A hard drive's six heads swing over its disks' faces on one rigid carrier, which turns on a bearing sleeve of 7.98 mm diameter and seats against the sleeve's flange, which is 9.5 mm across. Measured from the lid's inner face, the 0.8 mm disks begin at 1.5, 4.0 and 6.5 mm, the flange's seat is at 8.45 and the base's floor round the pivot at 9.7; the disks' rims pass 6.1 mm from the pivot axis. Each head's spring needs 0.55 mm between carrier and disk, and is mounted on a plate 4 mm wide, 16.5 to 21.7 mm from the axis, whose 1.96 mm collar at 18.5 mm is swaged outward; a coil in a moulded plastic frame is held behind the axis, its mid-plane at 6.8 mm, and outweighs the heads by about 9 g mm, which the carrier must balance to 0.5 g mm. The yearly need is 2,000,000.

Four arms serve six disk faces. Between disks 1.7 mm is free, and two springs take 1.1, so each arm is 0.6 mm thick. One outline suits all four, so I saw the blank from an extrusion of aluminium 6061-T6, then bore it and slit it.

The hub's radius is 5.5 mm: 0.6 mm clear of the disks' rims, with a 1.5 mm wall round the 8 mm bore. The arms taper to 4 mm at the tip, with 2.0 mm holes for the collars.

Four equal arms give about 7 g mm of the 9 needed. The arm next to the base is therefore 1.2 mm thick beyond the hub, which adds about 1.7. It ends at 9.05 mm, 0.65 clear of the base. The hub stays 0.6 mm lower, as the flange's seat.

Behind the hub a dovetail tang, 1 mm thick and widening from about 2.5 to 3.7 mm, lets the plastic frame lock on when it is moulded.

CAD program (FreeCAD, mm):

```python
"""Comb. Its z = 0 is the end next to the lid, 0.35 mm from the lid's inner face, and z rises toward the base.
DISK_Z, ARM_LEVELS, COMB_Z, PILLAR_Z and COIL_Z count from a level 0.6 mm outside that face."""

import math

import FreeCAD as App
import Part
from FreeCAD import Vector

PILLAR_Z = 4.1
DISKS = 3
DISK_T = 0.8
DISK_Z = 2.1
SPACER_T = 1.7
DISK_PITCH = DISK_T + SPACER_T
ARM_T, HUB_R, PIVOT_D, SWAGE_X, SWAGE_D, TIP_X, BALANCE_T = 0.6, 5.5, 8, 18.5, 2, 21.7, 0.6
ARM_LEVELS = [DISK_Z - (SPACER_T + ARM_T) / 2 + i * DISK_PITCH for i in range(DISKS + 1)]
COMB_Z, COMB_H = ARM_LEVELS[0], DISKS * DISK_PITCH + ARM_T
ARM = [(0, -HUB_R), (9, -3.2, 20), (17.5, -2, 5), (TIP_X, -2, 1), (TIP_X, 2, 1), (17.5, 2, 5), (10.5, 3.2, 5), (7, HUB_R, 2), (0, HUB_R)]
DOVETAIL = [(-5, 1), (-6.9, 2.2, 0.4), (-6.9, -2.2, 0.4), (-5, -1)]
TANG_T = 1
MAGNET_T = 2
COIL_T = 2
AIR_GAP = 0.3
COIL_Z = PILLAR_Z + MAGNET_T + AIR_GAP
TANG_Z = COIL_Z - COMB_Z + (COIL_T - TANG_T) / 2


def outline(corners, z):
    """A face at height z from its corners: (x, y), or (x, y, radius) where one is rounded. The last one is sharp."""
    points = [Vector(c[0], c[1], z) for c in corners]
    edges = []
    end = points[-1]
    for i, corner in enumerate(corners):
        point = points[i]
        if len(corner) == 2:
            edges.append(Part.LineSegment(end, point).toShape())
            end = point
            continue
        radius = corner[2]
        back = (points[i - 1] - point).normalize()
        ahead = (points[i + 1] - point).normalize()
        half = back.getAngle(ahead) / 2
        setback = radius / math.tan(half)
        start = point + back * setback
        middle = point + (back + ahead).normalize() * (radius / math.sin(half) - radius)
        edges.append(Part.LineSegment(end, start).toShape())
        end = point + ahead * setback
        edges.append(Part.Arc(start, middle, end).toShape())
    return Part.Face(Part.Wire(edges))


def make_comb():
    """The arms balance the coil about the pivot; for this, the one next to the base is thicker beyond the hub."""
    comb = Part.makeCylinder(HUB_R, COMB_H)
    comb = comb.fuse(outline(DOVETAIL, 0).extrude(Vector(0, 0, COMB_H))).removeSplitter()
    for z in (TANG_Z - COMB_H, TANG_Z + TANG_T):
        comb = comb.cut(Part.makeBox(HUB_R, 2 * HUB_R, COMB_H, Vector(-2 * HUB_R, -HUB_R, z)))

    for z in ARM_LEVELS:
        comb = comb.fuse(outline(ARM, z - COMB_Z).extrude(Vector(0, 0, ARM_T)))
    balance = outline(ARM, COMB_H).extrude(Vector(0, 0, BALANCE_T))
    balance = balance.cut(Part.makeBox(2 * HUB_R, 2 * HUB_R, BALANCE_T, Vector(-HUB_R, -HUB_R, COMB_H)))
    comb = comb.fuse(balance).removeSplitter()

    for x, d in ((0, PIVOT_D), (SWAGE_X, SWAGE_D)):
        comb = comb.cut(Part.makeCylinder(d / 2, COMB_H + BALANCE_T, Vector(x, 0, 0)))
    return comb.removeSplitter()


result = make_comb()
Part.show(result)
```
